- Keeps the copper of a 24 V motor's coils off the sharp end edges of its steel core. One lies on each end.
- Core face, from the axis: bore radius 30, slot floors at 34, rim at 52.5; 27 teeth, 4.8 mm wide, with heads from radius 50 outward.
- A PET liner, 0.2 mm thick, covers each slot's floor and flanks, and stands 1 mm out of both core faces. It goes in after this part and before the winding.
- A steel carrier rim of radius 30.05, with one round bead that reaches radius 31.2, ends flush with the core face.
- Each tooth is wound in place, under tension, between radius 34.4 and about 49. Varnish then soaks the winding.
- Magnets turn past at radius 53 and mustn't be touched.
- 40,000 a year.

The part is a flat spacer that takes the pressure of the first turns, so sheet is enough. PET, 1 mm thick, is cut on a steel-rule die; that needs no mould, and one outline serves both ends.

The outline follows the core: 27 fingers, 4.8 mm wide like the teeth, on a ring that runs from radius 31 to the slot floors at 34. The slot liners run straight on beside the fingers, and keep the copper off the edges at the teeth's sides. The ring joins the fingers into one piece to lay on before winding. Its bore stays almost 1 mm outside the carrier's rim, and laps only the flush end of the bead, by 0.2 mm.

The fingers end at radius 51. That is 2 mm beyond the last turns, and 2 mm short of the magnets. They have no heads, so the slots stay wide open at the ends, and the die has no thin hooks to cut.

The model, in CadQuery:

```python
"""End insulator."""

import cadquery as cq
from math import cos, radians, sin

TEETH, TOOTH_W = 27, 4.8
STATOR_R = 52.5
SLOT_FLOOR_R = 34
SLOT_FILLET = 0.6
INSULATOR_T, INSULATOR_R, INSULATOR_BORE_R = 1, 51, 31
HALF_SLOT = 180 / TEETH


def flank(r):
    """The point of a slot's flank at r along its tooth; the slot lies along +x."""
    a = radians(HALF_SLOT)
    return r * cos(a) + TOOTH_W / 2 * sin(a), r * sin(a) - TOOTH_W / 2 * cos(a)


def slot_corners():
    """A slot's outline as (x, y), from beyond the stator's rim and back."""
    floor_y = (SLOT_FLOOR_R * sin(radians(HALF_SLOT)) - TOOTH_W / 2) / cos(radians(HALF_SLOT))
    half = [(SLOT_FLOOR_R, floor_y), flank(STATOR_R)]
    return [(x, -y) for x, y in half[::-1]] + half


slot = (
    cq.Workplane("XY")
    .polyline(slot_corners())
    .close()
    .extrude(INSULATOR_T)
    .edges("|Z")
    .edges("<X")
    .fillet(SLOT_FILLET)
)

slots = (
    cq.Workplane("XY")
    .polarArray(0, -90, 360, TEETH)
    .eachpoint(lambda loc: slot.val().moved(loc))
)

insulator = (
    cq.Workplane("XY")
    .circle(INSULATOR_R)
    .circle(INSULATOR_BORE_R)
    .extrude(INSULATOR_T)
    .cut(slots)
)

result = insulator
```
